A fixed stub axle for one wheel of a pool cleaner, which sits in a pocket of the plastic frame.

- Datum: x = 0 and z = 0 on the wheel's axis, y = 0 on the line of two dowels, y outward.
- Dowels: 7 across, 3 high, at x = 0 and −16, standing on the pocket's floor at z = −5. A 4.2 mm screw goes down each.
- The pocket runs from x = −25 to 10, and from y = −7 out through the frame's side, which is at y = 13. A steel plate, 30 × 19, clamps the axle from above.
- Two bearings, 12 bore × 28 × 8, with 3 mm of the wheel's hub between them, take up y = 21 to 40; the hub itself starts at y = 20. Only their inner rings may be touched, inside 16.6 across.
- An M8 × 1.25 screw, 17.8 deep in the stub, clamps a washer on its end. The screw is plain for its first 1.8.
- Worst load: 50 N upward at y = 33.
- The same part serves the cleaner's left and right sides, turned over about x.
- Flooded, with sand and hair. 300,000 a year.

Because it must work either way up, the block is the same above and below its middle plane. It is 31 × 20 and 10 thick, which puts the axis 5 above the pocket's floor. The hole in line with the stub is round and sets the wheel's position. The other is 0.4 longer and only sets direction, so shrinkage can't jam it on the dowels.

I mould it in acetal, parted through the stub, and core the block from both faces to avoid thick sections. The weakest place is that cored part: 50 N × 27 mm on about 140 mm³ gives 10 MPa, well under acetal's 60 or so.

The journal is 12 across and 19.3 long, which leaves the bearings 0.3 of end float. Its shoulder, 14.8 across, touches inner rings only. Two flanges, 28 and 26 across, stand in front of the inner bearing against hair and grit. The M8 thread is tapped 20 deep, behind an 8.3 mm counterbore that takes the screw's plain neck.

CAD program (FreeCAD, mm):

```python
"""Axle. The stub lies along +y. Here y counts from the middle of the cleaner's track, so the line of the dowels is at y = 72."""

import math
import FreeCAD as App
import Part
from FreeCAD import Vector

DRAFT = 1.0  # degrees, on moulded walls
LEAN = math.tan(math.radians(DRAFT))
WHEEL_BEARING = (12, 28, 8)  # 6001: bore, outside, width
HUB_Y = 93
HUB_SHOULDER = 3
END_FLOAT = 0.3
SEAT_END = HUB_Y + 2 * WHEEL_BEARING[2] + HUB_SHOULDER
STUB_END = SEAT_END + END_FLOAT
WHEEL_SCREW_D = 8
STUB_CORE_D, STUB_THREAD_L, STUB_MOUTH = WHEEL_SCREW_D - 1.2, 20, (8.3, 2.5)  # mouth: a counterbore for the screw's plain neck
BLOCK_X, BLOCK_Y, BLOCK_T, BLOCK_R = (-23, 8), 66, 10, 5.5
AXLE_SCREWS_X = (0, -16)
AXLE_SCREW_Y = 72
DOWEL_D = 7
DOWEL_PLAY = 0.1
FLANGE_Y, FLANGE_D, STUB_ROOT_D = 86.8, 28, 12


def oblong(x0, x1, y0, y1, r0, r1, z, grow=0.0):
    """A rectangle with corners of radius r0 at y0 and r1 at y1, all offset outwards by grow."""
    x0, x1, y0, y1 = x0 - grow, x1 + grow, y0 - grow, y1 + grow
    r0, r1 = r0 + grow, r1 + grow
    k = 1 - math.sqrt(0.5)

    def line(a, b):
        return Part.LineSegment(Vector(*a, z), Vector(*b, z)).toShape()

    def arc(a, b, c):
        return Part.Arc(Vector(*a, z), Vector(*b, z), Vector(*c, z)).toShape()

    return Part.Wire([
        line((x0 + r0, y0), (x1 - r0, y0)),
        arc((x1 - r0, y0), (x1 - k * r0, y0 + k * r0), (x1, y0 + r0)),
        line((x1, y0 + r0), (x1, y1 - r1)),
        arc((x1, y1 - r1), (x1 - k * r1, y1 - k * r1), (x1 - r1, y1)),
        line((x1 - r1, y1), (x0 + r1, y1)),
        arc((x0 + r1, y1), (x0 + k * r1, y1 - k * r1), (x0, y1 - r1)),
        line((x0, y1 - r1), (x0, y0 + r0)),
        arc((x0, y0 + r0), (x0 + k * r0, y0 + k * r0), (x0 + r0, y0)),
    ])


def slot(a, b, radius, z):
    """A slot with its end centres at a and b."""
    a, b = Vector(*a, z), Vector(*b, z)
    along = (b - a).normalize() * radius
    side = Vector(-along.y, along.x, 0)
    return Part.Wire([
        Part.LineSegment(a - side, b - side).toShape(),
        Part.Arc(b - side, b + along, b + side).toShape(),
        Part.LineSegment(b + side, a + side).toShape(),
        Part.Arc(a + side, a - along, a - side).toShape(),
    ])


def prism(bottom, top):
    return Part.makeLoft([bottom, top], True, True)


def turned(points):
    """The profile (radius, y) revolved about the y axis."""
    corners = [Vector(r, y, 0) for r, y in points]
    face = Part.Face(Part.makePolygon(corners + corners[:1]))
    return face.revolve(Vector(0, 0, 0), Vector(0, 1, 0), 360)


def stub():
    """Dirt flanges, shoulder and journal of an axle."""
    r, y, journal = FLANGE_D / 2, FLANGE_Y, WHEEL_BEARING[0] / 2
    return turned([(0, y - 1.3), (STUB_ROOT_D / 2, y - 1.3), (STUB_ROOT_D / 2, y - 0.3), (r, y + 0.3), (r, y + 1.6), (7, y + 2.1), (7, y + 3.1), (r - 1, y + 3.6), (r - 1, y + 4.9), (7.6, y + 5.4), (7.4, HUB_Y),
                   (journal, HUB_Y), (journal, STUB_END - 0.5), (journal - 0.5, STUB_END), (0, STUB_END)])


def stub_hole(tapped, floor=FLANGE_Y):
    core, thread, mouth, start = STUB_CORE_D / 2, WHEEL_SCREW_D / 2, STUB_MOUTH[0] / 2, STUB_END - STUB_MOUTH[1]
    tap = [(core, STUB_END - STUB_THREAD_L), (thread, STUB_END - STUB_THREAD_L), (thread, start)] if tapped else [(core, start)]
    return turned([(0, floor), (core, floor), *tap, (mouth, start), (mouth, STUB_END), (0, STUB_END)])


def block_holes():
    """A round hole for the dowel behind the stub, a long one for the other, and a cored hole between them."""
    d = DOWEL_D + DOWEL_PLAY - BLOCK_T * LEAN
    height = BLOCK_T / 2 + 1
    grow = height * LEAN
    round_x, long_x = AXLE_SCREWS_X
    mid_x, y = sum(AXLE_SCREWS_X) / 2, AXLE_SCREW_Y
    holes = []
    for way in (1, -1):
        holes.append(Part.makeCone(d / 2, d / 2 + grow, height, Vector(round_x, y, 0), Vector(0, 0, way)))
        for a, b, radius in (((long_x - 0.2, y), (long_x + 0.2, y), d / 2),
                             ((mid_x, y - 2), (mid_x, y + 2), 1.5)):
            holes.append(prism(slot(a, b, radius, 0), slot(a, b, radius + grow, way * height)))
    return holes


tapped = True

x0, x1 = BLOCK_X
half = BLOCK_T / 2
block = (x0, x1, BLOCK_Y, FLANGE_Y - 1, BLOCK_R, 1.5)
upper, lower = [prism(oblong(*block, 0), oblong(*block, way * half, -half * LEAN)) for way in (1, -1)]
axle = upper.fuse(lower).removeSplitter()

for way in (1, -1):  # cored from both sides, beside a rib behind the stub
    for span in ((x0 + 2.5, -1.5), (1.5, x1 - 2.5)):
        core = (*span, AXLE_SCREW_Y + 5.8, FLANGE_Y - 3.5, 1, 1)
        axle = axle.cut(prism(oblong(*core, way * 1.4), oblong(*core, way * (1.4 + half), half * LEAN)))

axle = axle.fuse(stub()).removeSplitter()
for hole in block_holes() + [stub_hole(tapped)]:
    axle = axle.cut(hole)

result = axle.removeSplitter()
Part.show(result)
```
